To lock a drone's folding arm, a hand-turned sleeve must bridge the joint between a fixed base and the arm. Measured outward from the hinge pin in mm: the base's nose ends at 22, is 30 across, and widens inward as a cone of 25° to its axis, up to 33.5 across at 12. The arm continues 30 across to 36, with an O-ring at 33.5 that stands out to 30.7, then has an M28 x 1.5 thread from 39 to 52 and a 25 tube beyond. Unscrewed, the sleeve must free the joint and stay on the arm; a rivet head on the tube starts at 74. Rotor thrust closes the joint by itself, but a hard landing pulls the arm down with about 51 N m. Gloved hands use it in rain and dust. The yearly number is 400.

Everything that matters here is round, so the collar is turned from 6061 bar and anodised; only its grip is milled.

Inside, a matching 25° cone seats on the base and takes out the hinge's play. That is too steep to wedge, and the faces are greased. Behind it a 30.1 mm bore spans the joint and drags on the O-ring, which resists shaking loose. The 51 N m, taken 19 mm from the pin, presses about 2.7 kN onto 30 x 6.3 mm of the base's nose: 14 MPa.

The 13 mm of thread has a core of 26.4 mm, so it passes over the tube. Seven turns move the collar 10.5 mm. Its front edge is then at 23 mm, just past the joint, and its rear at 67 mm, short of the rivet.

Outside it is 42 mm across and 44 mm long, with 24 flutes 0.6 mm deep for a gloved hand.

CAD program (build123d, mm):

```python
"""Collar."""

import math
from build123d import *

NECK_D = 33.5
CONE_X = 12
CONE_ANGLE = 25
THREAD_D = 28
COLLAR_D, COLLAR_X, COLLAR_L, COLLAR_BORE, COLLAR_MOUTH = 42, 12.5, 44, 30.1, 29
COLLAR_THREAD = (38, 51)
COLLAR_NOSE = (7, 3.5)
FLUTES, FLUTE_D, FLUTE_DEPTH, FLUTE_RIM, COLLAR_BAND = 24, 8, 0.6, 5, (40.6, 6)  # the band behind the nose is turned below the flutes


def lathe_face(points, axis=Axis.Z):
    """Half the section of a round piece, from (diameter, place along the axis)."""
    return Face(Wire.make_polygon([(d / 2, 0, s) if axis == Axis.Z else (s, d / 2, 0) for d, s in points]))


CONE_SLOPE = 2 * math.tan(math.radians(CONE_ANGLE))
COLLAR_END = COLLAR_X + COLLAR_L
BAND_X = COLLAR_END - COLLAR_NOSE[0] - COLLAR_BAND[1]
COLLAR_OUTSIDE = [(COLLAR_D - 1.6, COLLAR_X), (COLLAR_D, COLLAR_X + 0.8), (COLLAR_D, BAND_X - (COLLAR_D - COLLAR_BAND[0]) / 2), (COLLAR_BAND[0], BAND_X), (COLLAR_BAND[0], COLLAR_END - COLLAR_NOSE[0]),
                  (COLLAR_D - 2 * COLLAR_NOSE[1], COLLAR_END)]
COLLAR_INSIDE = [(NECK_D - CONE_SLOPE * (COLLAR_X - CONE_X), COLLAR_X), (COLLAR_BORE, CONE_X + (NECK_D - COLLAR_BORE) / CONE_SLOPE), (COLLAR_BORE, COLLAR_THREAD[0]), (THREAD_D, COLLAR_THREAD[0]),
                 (THREAD_D, COLLAR_THREAD[1]), (COLLAR_MOUTH, COLLAR_THREAD[1]), (COLLAR_MOUTH, COLLAR_END)]
FLUTE_R = COLLAR_D / 2 + FLUTE_D / 2 - FLUTE_DEPTH

with BuildPart() as collar:
    revolve(lathe_face(COLLAR_OUTSIDE + COLLAR_INSIDE[::-1], Axis.X), Axis.X)
    with BuildSketch(Plane.YZ.offset(COLLAR_X + FLUTE_RIM)):
        with PolarLocations(FLUTE_R, FLUTES):
            Circle(FLUTE_D / 2)
    extrude(amount=COLLAR_L, mode=Mode.SUBTRACT)

result = collar.part
```
